- Makes a sealed opening in the back of an underwater hull for a sonar transducer's foot. 12 a year.
- Hull: 6061 tube, 175 outside, 5 wall, with a round opening of 132. Heights below are from the tube's axis.
- Foot: a spigot of 80 mm with its own O-ring, from 49.5 up to 58; then a flange of 121.4 that rests at 58.
- Ten M3 screws on a circle of 112, the first forward, clamp the foot. Their tips reach down to 52.
- A 3 mm lead runs from the centre outward below the foot, 54° from forward toward starboard.
- Cable supports inside the hull reach up to 37.5.
- Sea above the foot, 15 bar at test: 7.5 kN on the spigot. Dry below.

Sea water fills the space round the flange, so this has to be a pot with a closed wall and blind threads. It is 6061, to weld to the tube, turned and then milled to the hull's curve on top.

It is 131.8 across and starts 46 above the axis. At the sides the tube's inner face is at about 49.6, so the seat passes right through the wall all round and can be welded from outside.

The floor is 12 thick. Threads 7 deep, drilled to 8, leave 4 mm of metal below. From the bore of 80 outward, this floor also makes a stiff ring in place of the metal cut from the tube. The bore's edge has a lead-in 1 mm wide for the O-ring.

A groove 3 wide and 3.2 deep in the underside takes the lead, midway between two threads. Welding distorts the seat, so the bore and threads are finished afterwards.

The part in CadQuery (millimetres):

```python
"""Port seat.

The origin is the middle of its underside, 46 above the tube's axis; x points forward, y to port and z outward."""

import math

import cadquery as cq

HULL_R = 87.5
PITCH = {3: 0.5, 4: 0.7, 5: 0.8, 8: 1.25}
TAPS = {"spigot": (4, 9.7), "lug": (4, 8.3), "housing": (4, 7.4), "boss": (4, 7.5), "seat": (3, 7), "foot": (3, 7), "rod": (3, 8), "cone": (3, 9), "motor": (3, 7),
        "fin": (3, 9.2), "servo": (4, 6.6), "post": (4, 9.5), "weight": (5, 10)}  # size and depth of the blind threads
PORT_SCREWS = 10
PORT_SCREW_R = 56
SEAT_D = 132
SEAT_WELL_D = 122
SEAT_Z = 46
SEAT_FLOOR = 58
PORT_SEAL_D = 80
SEAT_MOUTH = 1
WELD_GAP = 0.1
RACE_ANGLE = -54
RACE_DEPTH = 3.2
WALL_LEAD_D = 3


def tapped(work, size, depth):
    """A blind thread, drilled two pitches deeper."""
    return work.cboreHole(size - PITCH[size], size, depth, depth + 2 * PITCH[size])


def saddle(floor):
    """What lies inside the hull's skin, seen from a piece whose underside is at that height."""
    return cq.Workplane("YZ", origin=(-SEAT_D, 0, -floor)).circle(HULL_R).extrude(2 * SEAT_D)


def port_seat_section(bore_d):
    r = SEAT_D / 2 - WELD_GAP
    floor = SEAT_FLOOR - SEAT_Z
    top = HULL_R - SEAT_Z + 1  # stands proud of the hull until the saddle trims it
    mouth_depth = SEAT_MOUTH / math.tan(math.radians(60 / 2))
    return cq.Workplane("XZ").polyline([
        (bore_d / 2, 0),
        (r - 1, 0),
        (r, 1),
        (r, top),
        (SEAT_WELL_D / 2, top),
        (SEAT_WELL_D / 2, floor),
        (bore_d / 2 + SEAT_MOUTH, floor),
        (bore_d / 2, floor - mouth_depth),
    ]).close()


seat = (
    port_seat_section(PORT_SEAL_D)
    .revolve(360, (0, 0), (0, 1))
    .intersect(saddle(SEAT_Z))
)

seat = tapped(
    seat.copyWorkplane(cq.Workplane("XY", origin=(0, 0, SEAT_FLOOR - SEAT_Z)))
    .polarArray(PORT_SCREW_R, 0, 360, PORT_SCREWS),
    *TAPS["seat"],
)

race = (
    cq.Workplane("XY")
    .box(SEAT_D, WALL_LEAD_D, RACE_DEPTH, centered=(False, True, False))
    .rotate((0, 0, 0), (0, 0, 1), RACE_ANGLE)
)

result = seat.cut(race)
```
